An air hose and a cable run down the middle of a robot's turning wrist. A tube must keep the gearbox's grease away from them and turn the rotor of a rotary union at its top.

Heights from the tool flange's face:
- The tube is fixed to the flange, in a 38 mm hole from 8 to 20 mm, and turns with it.
- A gear sleeve of 44 mm bore spins around it at up to 1,650 rpm.
- A 40 × 52 × 7 mm lip seal sits from 148 to 155 mm and is fitted over the tube's end.
- The union's collar rests at 158 mm. Below it hangs a stem, 32.84 mm across and 18 mm long, with two dogs 5.84 mm wide that reach down to 155.3 mm.
- The only torques are the union's drag and the rub of the seal, which stands still in the wrist housing.
- Quantity: 500 a year.

Sleeve and seal leave room for a 40 mm outside, 2 mm clear of the spinning sleeve. A 32 mm bore keeps a 4 mm wall and passes hose and cable.

The lower end steps down to 38.08 mm and is pressed into the flange, 0.08 mm oversize. The step lands on the flange at 20 mm and fixes the height. With so little torque, no key or screw is needed.

At the top, the bore opens to 33 mm for 19 mm, which takes the union's stem with 1 mm to spare below. A slot 6 mm wide and 3 mm deep across the end drives the dogs. It stops at 155 mm, level with the seal's upper edge and above its lip, so no grease can escape through it. If the slot cut through the cone that leads the end into the lip, its edges and the square corner at its floor could nick the lip as it slides on and let grease past. So the slotted end is turned down to a neck of 37 mm, which the free lip, about 39 mm across, passes without touching. The neck runs 0.2 mm below the slot, and from there an unbroken cone widens to the full 40 mm at 152.2 mm, more than 1 mm above where the lip runs. The neck keeps a 2 mm wall round the stem, enough for the union's drag. The slot is deburred.

42CrMo4 gives the seal a durable surface. The part is turned from drawn tube, then ground and blackened.

The model, in build123d:

```python
"""Wrist tube. Pressed into the tool flange, whose face is z = 0; a slot across its top drives the rotary union."""

from build123d import *

TOOL_DOWN = 160
PRESS = 0.08
SHORT_LEAD = (1.5, 2.6)
WRIST_TUBE_SEAL = (40, 52, 7)
WRIST_TOP = -4
UNION_STEM = (33, 18)
FLANGE_THICK = 20


def half_section(*points):
    """Half the section of a round piece, through (radius, z) or (radius, z, chamfer); a chamfer may be (height, length)."""
    corners = []
    for before, point, after in zip(points[-1:] + points[:-1], points, points[1:] + points[:1]):
        here, corner = Vector(point[:2]), point[2] if len(point) > 2 else 0
        height, length = corner if isinstance(corner, tuple) else (corner, corner)
        corners += [here + (Vector(p[:2]) - here).normalized() * (length if p[0] == point[0] else height) for p in (before, after)] if corner else [here]
    return Face(Wire.make_polygon([c for k, c in enumerate(corners) if (c - corners[k - 1]).length > 1e-6]))


TUBE_PROUD = 2
DRIVE_SLOT = (6, 3)
NECK_SPARE = 0.2  # of the neck, below the slot's floor
WRIST_TUBE_TOP = TOOL_DOWN + WRIST_TOP + TUBE_PROUD
FLANGE_RECESS = 8

outer, top = WRIST_TUBE_SEAL[0] / 2, WRIST_TUBE_TOP
seat, stem, floor = outer - 1 + PRESS / 2, UNION_STEM[0] / 2, top - UNION_STEM[1] - 1
neck, shoulder = outer - SHORT_LEAD[0], top - DRIVE_SLOT[1] - NECK_SPARE  # the slot stays on the neck, clear of the seal's lip
with BuildPart() as pipe:
    with BuildSketch(Plane.XZ):
        add(half_section((outer - 4, FLANGE_RECESS, 1), (seat, FLANGE_RECESS, 0.5), (seat, FLANGE_THICK), (outer, FLANGE_THICK), (outer, shoulder, SHORT_LEAD), (neck, shoulder), (neck, top),
            (stem, top, 0.5), (stem, floor), (outer - 4, floor)))
    revolve(axis=Axis.Z)
    with BuildSketch(Plane.XY.offset(top)):
        Rectangle(3 * outer, DRIVE_SLOT[0])
    extrude(amount=-DRIVE_SLOT[1], mode=Mode.SUBTRACT)

result = pipe.part
```
